- Joins the plus of one AA cell to the minus of the next in a toy's plastic battery tray; two per toy, one at each end of the tray, 200,000 a year.
- Datum: axis of the cell whose plus bears on it; x toward the next cell, whose axis is at x = 15. The plus button is about 5 mm across.
- The next cell's minus lies 2.5 mm in front of the plus's plane with a 50.3 mm cell; cells vary in length.
- Tray: floor 7.15 below the cell axis, rim 7.55 above. Ribs leave a 0.53 mm gap for a plate, closed at x = -9.7.
- Ribs beside the plate, at x = 2.65 to 3.95 and 14.35 to 15.65, rise 2.9 from the floor and must stay clear.
- A plastic peg, 1.3 wide at x = -3.8, will be melted over the top 1.9 mm below the rim.
- Current: 1.5 A at most.

The piece must be a stiff plate under one cell and a spring under the other, so I stamp both from one strip of 0.25 mm stainless 301, nickel plated. Over the leaf's 11.5 mm, 0.72 µΩ m x 11.5 mm / 2 mm² gives 4 mΩ, or 6 mV at 1.5 A.

The plate is 12 x 14.3 mm and stands on the tray's floor. The leaf is only 8 mm wide, which takes it over the low ribs with 0.25 mm to spare. It rises at about 12° to a rounded nose on the next cell's axis, then turns back, which keeps the strip's cut end off the cell. This is no lead-in: a cell comes from the rim and, pushed straight down, can catch on the leaf's long edge. It must go in tilted, minus end first, and press the leaf back. Bends have a 1 mm inside radius, four times the thickness.

A notch, 2 wide and 1.5 deep, takes the melted peg. Both long edges have one, because the strip is turned over at the other end of the tray. Two 1.2 mm holes near the plate's end serve the tray's plus contact, which has the same plate and a lead soldered to it; here they stay empty.

The leaf is shaped as it rests on a 50.3 mm cell. How far the tool must overbend it for pressure on shorter cells is to be tested.

The part in CadQuery (millimetres):

```python
"""Bridge contact, drawn lying flat: z = 0 is the plate's back, the cells are toward +z, and the tray's floor and rim lie along y."""

import math
import cadquery as cq


def polar(radius, degrees, about=(0, 0)):
    return about[0] + radius * math.cos(math.radians(degrees)), about[1] + radius * math.sin(math.radians(degrees))


SIDES = 1, -1  # toward the strip's two long edges, along y
CELL_D = 14.3
CELL_L = 50.3
CELL_PITCH = 15
BOX_DEEP = 16.2
BOX_WALL = 1.5
CONTACT_T = 0.25
CONTACT_HIGH = 14.3
CONTACT_BEND = 1
CONTACT_GAP = 52.8
LEAF_ROOT, LEAF_WIDE, LEAF_TIP, SOLDER_HOLE = 2.5, 8, 2.5, 1.2  # along the strip, from the axis of the cell whose plus bears on it
CONTACT_ENDS = {"bridge": -9.5, "plus": -9.5, "minus": -2.2}
STAKE_HIGH = 1.9
NOTCH_WIDE = 2
STAKE_AT = {"bridge": -3.8, "plus": -3.8, "minus": 0}  # out of the way of the cell's plus


def cell_depth():
    return BOX_DEEP - BOX_WALL - CELL_D / 2


def leaf_path():
    """The middle of a contact's strip: root, first bend, nose on the cell's minus, tip; and the leaf's slope."""
    low, start, radius = CONTACT_T / 2, LEAF_ROOT + 1, CONTACT_BEND + CONTACT_T / 2
    slope = math.atan2(CONTACT_GAP - CELL_L, CELL_PITCH - start)
    nose = (CELL_PITCH, low + CONTACT_GAP - CELL_L + radius * (1 / math.cos(slope) - 1))
    slope = math.degrees(math.atan2(nose[1] - low, nose[0] - start))
    return [(LEAF_ROOT, low), (start, low), nose, polar(LEAF_TIP, -slope, nose)], slope


def solder_hole(kind):
    return CONTACT_ENDS[kind] + 2.4, CONTACT_HIGH / 2 - (3.6 if kind == "minus" else 1.6)


def notch_depth():
    return STAKE_HIGH + CONTACT_HIGH / 2 - cell_depth()


kind = "bridge"

notches = (
    cq.Workplane("XY")
    .pushPoints([(STAKE_AT[kind], way * CONTACT_HIGH / 2) for way in SIDES])
    .rect(NOTCH_WIDE, 2 * notch_depth())
    .extrude(CONTACT_T)
)
strip = (
    cq.Workplane("XY")
    .moveTo((CONTACT_ENDS[kind] + LEAF_ROOT) / 2, 0)
    .rect(LEAF_ROOT - CONTACT_ENDS[kind], CONTACT_HIGH)
    .pushPoints([(solder_hole(kind)[0], way * solder_hole(kind)[1]) for way in SIDES])
    .circle(SOLDER_HOLE / 2)
    .extrude(CONTACT_T)
    .cut(notches)
)
if kind != "plus":
    path = cq.Wire.makePolygon([cq.Vector(x, 0, z) for x, z in leaf_path()[0]]).fillet(CONTACT_BEND + CONTACT_T / 2)
    leaf = (
        cq.Workplane("YZ", origin=(LEAF_ROOT, 0, CONTACT_T / 2))
        .rect(LEAF_WIDE, CONTACT_T)
        .sweep(cq.Workplane(obj=path))
    )
    strip = strip.union(leaf)

result = strip
```
